Tool rotation on our robot comes from a toothed belt, which drives a nut round a vertical 20 mm shaft. You are designing the pulley on that nut.

Heights are from the nut's top. The nut is 46 mm across, with a centring recess 24 mm wide and 2 mm deep and four M5 threads, 12 mm deep, on 36 mm. Round it, fixed screw heads on a 64 mm circle, each 7 mm across, stand 1 mm high.

The belt is HTD 5M, 15 mm wide, and runs from 4.5 to 19.5 mm. Its other pulley has 24 teeth and flanges on both sides; ours must turn at two thirds of its speed. The belt is put on from above. Torque peaks at 12 N m, speed at 333 rpm, with frequent reversals. Everything, screws included, must stay below 30 mm. We make 600 a year.

Two thirds of the speed means 24 × 1.5 = 36 teeth, a pitch diameter of 57.3 mm. At 12 N m the belt pulls with 12 / 0.0286 = 420 N.

The body is turned from 6061-T6 bar and its grooves are milled. Hard anodising protects them from the belt's wear. The toothed part is 16.5 mm long, giving the belt 1.5 mm of play.

Only the lower end has a flange, so the belt can go on from above; the other pulley's two flanges also guide it. That flange overhangs the fixed screw heads, so a 44 mm hub lifts the teeth 4 mm off the nut. The flange's underside then clears the heads by 1.5 mm.

A short 23.96 mm pilot centres the pulley in the nut. Four M5 screws clamp it from above, their heads ending at 25.5 mm. The 21 mm bore clears the shaft.

The part in FreeCAD (millimetres):

```python
"""Spline pulley. Its z = 0 is the flange's upper face, where the teeth begin, 4 mm above the nut's top.

PAD_Z, SPLINE_TOP and the belt's z count from a level 42 mm below the nut's top.
"""

import math
import FreeCAD as App
import Part
from FreeCAD import Vector

FIT, LEAD_IN = 0.04, 0.5  # play of a pilot, taken off the shaft; chamfer at its mouth
CLEAR = {3: 3.4, 4: 4.5, 5: 5.5, 6: 6.6, 8: 9}
PAD_Z = 32
NUT_FLANGE_T = 7
NUT_CORE_D = 46
NUT_LIP = 3
NUT_PILOT = 24
SPLINE_NUT = dict(length=63, pcd=36)
PULLEY_SCREWS = 4
BELT_PITCH = 5
CORD_RISE = 0.57
GROOVE = (1.6, 2.2, 0.45)
ROLL_BELT = dict(length=500, width=15, z=46.5, big=36, small=24)
PULLEY_FLANGE_T = 1.5
PULLEY_RIM = 3
PULLEY_BORE = 21
BELT_PLAY = 1.5


def polar(r, angle, centre=(0, 0)):
    return centre[0] + r * math.cos(math.radians(angle)), centre[1] + r * math.sin(math.radians(angle))


def ring(count, pcd, start=0, centre=(0, 0)):
    return [polar(pcd / 2, start + k * 360 / count, centre) for k in range(count)]


def pitch_radius(teeth):
    return teeth * BELT_PITCH / (2 * math.pi)


SPLINE_TOP = PAD_Z + NUT_FLANGE_T + NUT_LIP


def over(points, z):
    return [Vector(x, y, z) for x, y in points]


def sink(shape, places, d, depth):
    return shape.cut([Part.makeCylinder(d / 2, depth, p - Vector(0, 0, depth)) for p in places])


def eased(points):
    """An outline's corners, each cut back by its third number if it has one."""
    out = []
    for before, p, after in zip([points[-1], *points], points, [*points[1:], points[0]]):
        for other in (before, after) if len(p) == 3 else ():
            f = p[2] / math.dist(p[:2], other[:2])
            out.append((p[0] + (other[0] - p[0]) * f, p[1] + (other[1] - p[1]) * f))
        out += [p] if len(p) == 2 else []
    return out


def profile(points):
    corners = [Vector(x, 0, z) for x, z in eased(points)]
    return Part.Face(Part.makePolygon(corners + corners[:1]))


def turned(points):
    return profile(points).revolve(Vector(0, 0, 0), Vector(0, 0, 1), 360)


def tip_radius(teeth):
    return round(pitch_radius(teeth) - CORD_RISE, 2)


def flank_points(centre, radius, blend, at):
    """Of a round tooth or groove with its centre on x, and the blend whose centre is at that place: where the two meet."""
    f = radius / (radius + blend)
    return centre + (at[0] - centre) * f, at[1] * f


def groove_points(teeth):
    """Half an HTD 5M groove on +x: where its mouth leaves the rim, where mouth and root meet, and the root."""
    tip, (r, depth, mouth) = tip_radius(teeth), GROOVE
    centre = tip - depth + r
    angle = math.degrees(math.acos(((tip - mouth) ** 2 + centre ** 2 - (r + mouth) ** 2) / (2 * centre * (tip - mouth))))
    return polar(tip, angle), flank_points(centre, r, mouth, polar(tip - mouth, angle)), (tip - depth, 0)


def radius_arc(start, end, radius):
    """The short arc between two points in XY that bulges to the left of the way from start to end."""
    chord = end - start
    sagitta = radius - math.sqrt(radius ** 2 - (chord.Length / 2) ** 2)
    left = Vector(-chord.y, chord.x, 0) / chord.Length
    return Part.Arc(start, (start + end) / 2 + left * sagitta, end).toShape()


def round_form(edge, waist, root, blend, beyond):
    """A tooth or groove through these points and their mirror images, closed at x = beyond."""
    edge_1, edge_2 = Vector(edge[0], edge[1], 0), Vector(edge[0], -edge[1], 0)
    waist_1, waist_2 = Vector(waist[0], waist[1], 0), Vector(waist[0], -waist[1], 0)
    far_1, far_2 = Vector(beyond, edge[1], 0), Vector(beyond, -edge[1], 0)
    return Part.Face(Part.Wire([
        radius_arc(edge_1, waist_1, blend),
        Part.Arc(waist_1, Vector(root[0], root[1], 0), waist_2).toShape(),
        radius_arc(waist_2, edge_2, blend),
        Part.makeLine(edge_2, far_2),
        Part.makeLine(far_2, far_1),
        Part.makeLine(far_1, edge_1),
    ]))


def grooves(shape, teeth, width):
    """From z = 0 up."""
    form = round_form(*groove_points(teeth), GROOVE[2], tip_radius(teeth) + 1)
    groove = form.extrude(Vector(0, 0, width))
    return shape.cut([groove.rotated(Vector(0, 0, 0), Vector(0, 0, 1), k * 360 / teeth) for k in range(teeth)])


SPLINE_HUB = ROLL_BELT["z"] - 0.5 - SPLINE_TOP


def nut_pulley_profile(belt, hub):
    bore, r, pilot, top = PULLEY_BORE / 2, tip_radius(belt["big"]), (NUT_PILOT - FIT) / 2, belt["width"] + BELT_PLAY
    return [(bore, -hub - 1.8), (pilot, -hub - 1.8, 0.3), (pilot, -hub), (NUT_CORE_D / 2 - 1, -hub, LEAD_IN), (NUT_CORE_D / 2 - 1, -PULLEY_FLANGE_T),
            (r + PULLEY_RIM, -PULLEY_FLANGE_T), (r + PULLEY_RIM, 0), (r, 0), (r, top, 0.8), (bore, top, LEAD_IN)]


belt = ROLL_BELT
nut = SPLINE_NUT
hub = SPLINE_HUB

pulley = turned(nut_pulley_profile(belt, hub))
pulley = grooves(pulley, belt["big"], belt["width"] + BELT_PLAY)
pulley = sink(pulley, over(ring(PULLEY_SCREWS, nut["pcd"], 45), belt["width"] + BELT_PLAY), CLEAR[5], belt["width"] + BELT_PLAY + hub)

result = pulley.removeSplitter()
Part.show(result)
```
